One side of a robot's lower arm carries a loop of cables that flexes as the elbow turns. A cover has to enclose it.

Datum: the shoulder axis, x across the arm, z along it; height outward from the cover's seat.

- Edge of the casting (x, z, radius): (−13, 81, 71), (59, 78, 10), (39, 204, 151), (74, 277, 60), (46, 357, 61), (−43, 336, 73), (−85, 267, 76), (−50, 130, 91).
- M4 threads at (3, 339.5), (−58, 299), (−68, 228), (−51, 158), (−15, 98), (51, 86), (42, 150), (43, 220), (62.5, 286).
- A cable guide turns about the elbow axis at (0, 280). It stays within 46 mm of it and stands 26 high.
- The foam gasket under the seat must end up 1 mm thick.
- Splashed and wiped daily, in public view.
- 600 a year.

The turning guide decides the depth: it stands 26 mm high, so I make the cover 31 high with a 2.5 mm shell. That leaves 28.5 inside and about 2.5 over the guide. The edge rolls over by only 14 mm. A softer roll would look slimmer, but it would take room from the loop just where the cables swing widest.

It is injection moulded in ABS, which gives the rounded shape its finish straight from the tool.

Nine grooves, open at the rim, take the screws, so everything draws one way. Their floors are 2.5 mm, with 5.45 mm holes for steel sleeves that stop the foam at 1 mm. Inside, the groove walls meet the shell in a 1.2 mm radius. Two shallow dimples mark the face, one of them on the elbow axis.

The model, in CadQuery:

```python
"""Far arm cover. Its seat lies on z = 0 and its height runs along z; x is the brief's x, and the brief's z runs along -y."""

import math
import cadquery as cq

Z = cq.Vector(0, 0, 1)
ARM_LENGTH = 280
SHELL = 2.5  # moulded covers
SHELL_BLEND = 1.2  # inside, where the wall of a screw's groove meets the shell
GATE = (6, 1.6)
GATE_LAND = 0.15
GASKET = 1
SLEEVE = {3: (4.2, 6.5, 0.5), 4: (5.5, 8, 1)}  # cover screws clamp flanged steel sleeves, which set the squeeze: body, flange, its thickness
SLEEVE_PRESS = 0.05
CAP_HEAD = {3: (5.5, 2.5), 4: (7, 3), 5: (8.5, 4), 6: (10, 5)}  # ISO 4762: head, key
PRONG = [(-13, 81, 71), (59, 78, 10), (39, 204, 151), (74, 277, 60), (46, 357, 61), (-43, 336, 73), (-85, 267, 76), (-50, 130, 91)]
PRONG_SPOTS = [(3, 339.5), (-58, 299), (-68, 228), (-51, 158), (-15, 98), (51, 86), (42, 150), (43, 220), (62.5, 286)]
FAR_PRONG_COVER, FAR_PRONG_ROLL = 31, 14  # height and roll of this cover, with room for the loop of cables
DIMPLES = [(0, ARM_LENGTH), (0, 160)]


def sleeve_length(size):
    return size - 0.5 + GASKET


def outline(corners, z=0.0, inset=0.0):
    """Straight lines and tangent arcs round the corners, drawn in by inset."""
    arcs, spots = [], [cq.Vector(c[0], c[1], z) for c in corners]
    for k, here in enumerate(spots):
        a, b = (here - spots[k - 1]).normalized(), (spots[(k + 1) % len(spots)] - here).normalized()
        turn = math.atan2(a.cross(b).z, a.dot(b))
        inward, hand = Z.cross(a + b).normalized(), math.copysign(1, turn)
        corner = here + inward * (inset / math.cos(turn / 2))
        radius = max(corners[k][2] - hand * inset, min(corners[k][2], 4))
        run = radius * math.tan(abs(turn) / 2)
        arcs.append((corner - a * run, corner + inward * (hand * radius * (1 / math.cos(turn / 2) - 1)), corner + b * run))
    edges = []
    for k, arc in enumerate(arcs):
        edges += [cq.Edge.makeLine(arcs[k - 1][2], arc[0]), cq.Edge.makeThreePointArc(*arc)]
    return cq.Wire.assembleEdges(edges)


def nearest(rim, p):
    """The point of a smooth outline that lies nearest to p."""
    vertex = cq.Vertex.makeVertex(p.x, p.y, p.z)
    edge = min(rim.Edges(), key=lambda e: e.distance(vertex))
    if edge.geomType() == "LINE":
        start, along = edge.startPoint(), edge.tangentAt(0)
        return start + along * (p - start).dot(along)
    centre = edge.arcCenter()
    return centre + (p - centre).normalized() * edge.radius()


def oblong(u0, u1, v0, v1, radius):
    return [(u0, v0, radius), (u1, v0, radius), (u1, v1, radius), (u0, v1, radius)]


def prism(corners, start, end, draft):
    """The outline from height start to height end, narrowing by the draft."""
    inset = (end - start) * math.tan(math.radians(draft))
    return cq.Solid.makeLoft([outline(corners, start), outline(corners, end, inset)], True)


def dome(corners, height, roll, wall=0.0):
    """A side cover's body on z = 0: its edge rolls over by roll. With wall, the room inside."""
    turns = [math.radians(a) for a in range(6, 85, 13)]
    rise = [(math.sin(t) - math.sin(turns[0])) / (math.sin(turns[-1]) - math.sin(turns[0])) for t in turns]
    draw = [(math.cos(turns[0]) - math.cos(t)) / (math.cos(turns[0]) - math.cos(turns[-1])) for t in turns]
    return cq.Solid.makeLoft([outline(corners, (height - wall) * h, wall + (roll - wall) * d) for h, d in zip(rise, draw)])


height, roll, size = FAR_PRONG_COVER, FAR_PRONG_ROLL, 4
rim = outline(PRONG)
body = dome(PRONG, height, roll)
room = dome(PRONG, height, roll + SHELL_BLEND, SHELL)
dimples = [cq.Solid.makeCone(1, 2, 1, cq.Vector(x, y, height - 0.5), Z) for x, y in DIMPLES]

# a groove for each screw, open toward the rim, and the wall round it
grooves, bosses = [], []
w = CAP_HEAD[size][0] / 2 + 0.7
floor = sleeve_length(size) - GASKET - SLEEVE[size][2]
for x, y in PRONG_SPOTS:
    p = cq.Vector(x, y, 0)
    place = cq.Location(cq.Plane(p, nearest(rim, p) - p, Z))
    grooves.append(prism(oblong(-w, 20, -w, w, w - 0.2), floor, height + 1, draft=-0.8).moved(place))
    bosses.append(prism(oblong(-w - 2, 24, -w - 2, w + 2, w + 1.8), -1, height + 1, draft=-0.8).moved(place))

# the room inside, blended where the grooves' walls meet the shell
drawn = cq.Compound.makeCompound([e for s in [room, *bosses] for e in s.Edges()])


def is_joint(edge):
    middle = edge.positionAt(0.5)
    return middle.z > 0.1 and cq.Vertex.makeVertex(*middle.toTuple()).distance(drawn) > 0.001


hollow = cq.Workplane(obj=room.cut(*bosses).clean()).edges().filter(is_joint).fillet(SHELL_BLEND)

# the gate is on the edge that lies furthest along -y, clear of the face that seats
wide, deep = GATE
gate_place = cq.Location(cq.Plane(nearest(rim, cq.Vector(0, -1e5, 0)), cq.Vector(0, -1, 0), Z))
gate = prism(oblong(-1.5, GATE_LAND, -wide / 2 - 1, wide / 2 + 1, 0.5), 0, deep + 0.2, draft=1).moved(gate_place)

pins = (
    cq.Workplane("XY", origin=(0, 0, -1))
    .pushPoints(PRONG_SPOTS)
    .circle((SLEEVE[size][0] - SLEEVE_PRESS) / 2)
    .extrude(floor + 2)
)

result = (
    cq.Workplane(obj=body.cut(*dimples).cut(*grooves))
    .union(cq.Workplane(obj=gate))
    .cut(hollow)
    .cut(pins)
    .mirror("XZ")
)
```
